The driven rear wheels of a rollator need a tyre that also serves as the brake's drum: a plastic shoe presses straight on the tread.

- Finished wheel: 150 mm outside. The released shoe stands 1 mm off the tread, and its face is 33 mm wide.
- Hub: die-cast aluminium. Its seat is 124.6 mm across and 30.5 mm wide, with a 130 mm flange, 2 mm thick, at the inner end. A groove 8 mm wide and 1 mm deep starts 10.5 mm from the flange.
- Load: 340 N on the wheel, 3.6 N m from the motor, and 260 N from the parked shoe, sometimes overnight.
- It must not go flat or work off sideways.
- Sun, rain and frost. 6,000 a year.

No punctures means solid rubber, and EPDM stands sun, ozone and frost. The tyre is cured in a shut mould and then bonded to the hub.

The rubber is 12.7 mm thick over the seat, which brings the wheel to 150 mm and leaves depth for the parked shoe to dent. It is 34 mm wide. Both shoulders are rounded by 6 mm, which leaves about 21 mm of flat tread for the shoe.

The bond is lightly loaded by the motor: 3.6 N m at a 62 mm radius is 58 N, over nearly 12,000 mm². Side forces are what peel a tyre off, so a bead, 8 mm wide and 1 mm high, locks into the hub's groove. At the inner end the rubber bears on the flange and laps over its edge.

The tread is plain, because the shoe needs a smooth, round surface.

The model, in FreeCAD:

```python
"""Rear tyre.

Z is the wheel's axis and points outward. Z = 0 is the middle of the frame's leg; the seat starts at the flange's outer face, Z = 31.5.
"""

import FreeCAD as App
import Part
from FreeCAD import Vector

rear_wheel_d = 150
rear_tyre_z = 46
rear_tyre_wide = 34
rear_rim_d = 126
tyre_bead, tyre_bead_deep = (42, 50), 1


def spin(*profile):
    """Revolves corners (r, z) about Z."""
    points = [Vector(r, 0, z) for r, z in profile]
    face = Part.Face(Part.makePolygon(points + points[:1]))
    return face.revolve(Vector(0, 0, 0), Vector(0, 0, 1), 360)


hub_rim = rear_tyre_z - rear_tyre_wide / 2 + 0.5
tyre_seat_r = rear_rim_d / 2 - 0.7

r, z0, z1 = rear_rim_d / 2, rear_tyre_z - rear_tyre_wide / 2, rear_tyre_z + rear_tyre_wide / 2


def tyre_seat():
    """From the flange outward, with a groove for the tyre's bead."""
    r, (z0, z1) = tyre_seat_r, tyre_bead
    return [(r, hub_rim + 2), (r, z0), (r - tyre_bead_deep, z0), (r - tyre_bead_deep, z1), (r, z1)]


part = spin(
    (r + 2.1, hub_rim + 2),
    (r + 2.2, z0),
    (rear_wheel_d / 2, z0 + 1),
    (rear_wheel_d / 2, z1 - 1),
    (tyre_seat_r, z1),
    *tyre_seat()[::-1],
)
shoulders = [e for e in part.Edges if isinstance(e.Curve, Part.Circle) and abs(e.Curve.Radius - rear_wheel_d / 2) < 1e-6]

result = part.makeFillet(6, shoulders)
Part.show(result)
```
